Inside a welding robot's wrist, a short shaft takes the drive from a bevel wheel and turns the ring gear of the tool flange. Positions run along the shaft from the wrist's tilt axis.

- Bevel wheel: 8 mm bore, hub ending at 16 mm, secured by a 2 mm cross pin at 11.5 mm.
- Two ball bearings, 8 x 22 x 7, at 16 to 23 mm and 46 to 53 mm.
- Ring gear: module 0.7, 94 teeth, 20°, from 59 to 66 mm, centre distance 38.85 mm, teeth thinned by 0.028 mm. A fixed bearing face stands at 66 mm and must not be touched.
- Peak torque at the ring gear 15 N m, reversing; the shaft turns at up to 580 rpm in grease.
- Teeth cannot be ground. Centre error and run-out can reach 0.07 mm.

Yearly need: 800.

Centre distance and module give 111 teeth for the pair, so the pinion has 17. Its tip circle is 13.3 mm, too small to bore out and key on a shaft, so teeth and shaft are one piece of 16MnCr5, turned, hobbed and case hardened.

The teeth run from 57.5 to 65.3 mm. They stop 0.7 mm short of the bearing face and still share 6.3 mm with the ring gear. At the peak, 15 N m on a 32.9 mm radius is 456 N, or about 340 N/mm² at the tooth root, which needs the hardened steel.

Thinning each tooth by 0.028 mm lets the pair take 0.056 / (2 tan 20°) = 0.077 mm of error.

Between teeth and bearing the shaft is 10 mm, just under the root circle so the hob runs out, and a shoulder for the inner ring. From there to its end at 6 mm it is one ground 8 mm journal for both bearings and the bevel wheel, with the pin's hole drilled across.

CAD program (CadQuery, mm):

```python
"""J6 pinion shaft."""

import math
import cadquery as cq

NIP = 0.01  # interference of a bearing ring in its seat or on its journal


def polar(radius, angle):
    return radius * math.cos(math.radians(angle)), radius * math.sin(math.radians(angle))


WRIST_FRONT = 79
J6_MODULE = 0.7
J6_PINION_TEETH = 17
J6_BEARING = (60, 90, 13)
PINION_BEARING = (8, 22, 7)
J6_BEARING_X = WRIST_FRONT - J6_BEARING[2]
J6_GEAR_FACE = 7
J6_ROOM_X = 53
BACKLASH = 0.04


def flank(module, teeth, radius, backlash=BACKLASH):
    """Half the angle of an involute tooth at a radius."""
    involute, base = lambda a: math.tan(a) - a, module * teeth / 2 * math.cos(math.radians(20))
    return math.degrees((math.pi / 2 - backlash) / teeth + involute(math.radians(20)) - involute(math.acos(min(1, base / radius))))


def tooth_gaps(module, teeth, z0, z1):
    """The gaps of a spur gear that has a tooth on X."""
    pitch, half = module * teeth / 2, 180 / teeth
    radii = [max(pitch - module, pitch * math.cos(math.radians(20))), pitch, pitch + 1.1 * module]
    low, high = [[polar(r, half + side * (half - flank(module, teeth, r))) for r in radii] for side in (-1, 1)]
    gap = (
        cq.Workplane("XY", origin=(0, 0, z0))
        .moveTo(*low[0])
        .threePointArc(low[1], low[2])
        .threePointArc(polar(radii[2], half), high[2])
        .threePointArc(high[1], high[0])
        .threePointArc(polar(pitch - 1.25 * module, half), low[0])
        .close()
        .extrude(z1 - z0)
    )
    return [gap.rotate((0, 0, 0), (0, 0, 1), 2 * half * k) for k in range(teeth)]


def tip_d(module, teeth):
    return module * (teeth + 2)


def turned(d, z0, z1):
    return cq.Workplane("XY", origin=(0, 0, z0)).circle(d / 2).extrude(z1 - z0)


CROSS_PIN = 2
WHEEL_PIN = 11.5
COLLAR = 10
CHAMFER = 0.3
J6_PINION_TEETH_CUT = (J6_MODULE, J6_PINION_TEETH, J6_BEARING_X - J6_GEAR_FACE - 1.5, J6_BEARING_X - 0.7)
module, teeth, z0, z1 = J6_PINION_TEETH_CUT

journal = turned(PINION_BEARING[0] + NIP, 6, J6_ROOM_X).faces("<Z").chamfer(CHAMFER)
collar = turned(COLLAR, J6_ROOM_X, z0).faces("<Z").chamfer(CHAMFER)
pinion = turned(tip_d(module, teeth), z0, z1).faces("<Z or >Z").chamfer(CHAMFER)

for gap in tooth_gaps(module, teeth, z0, z1):
    pinion = pinion.cut(gap)

pin_hole = cq.Workplane("YZ", origin=(0, 0, WHEEL_PIN)).circle(CROSS_PIN / 2).extrude(PINION_BEARING[0], both=True)

result = journal.union(collar).union(pinion).cut(pin_hole)
```
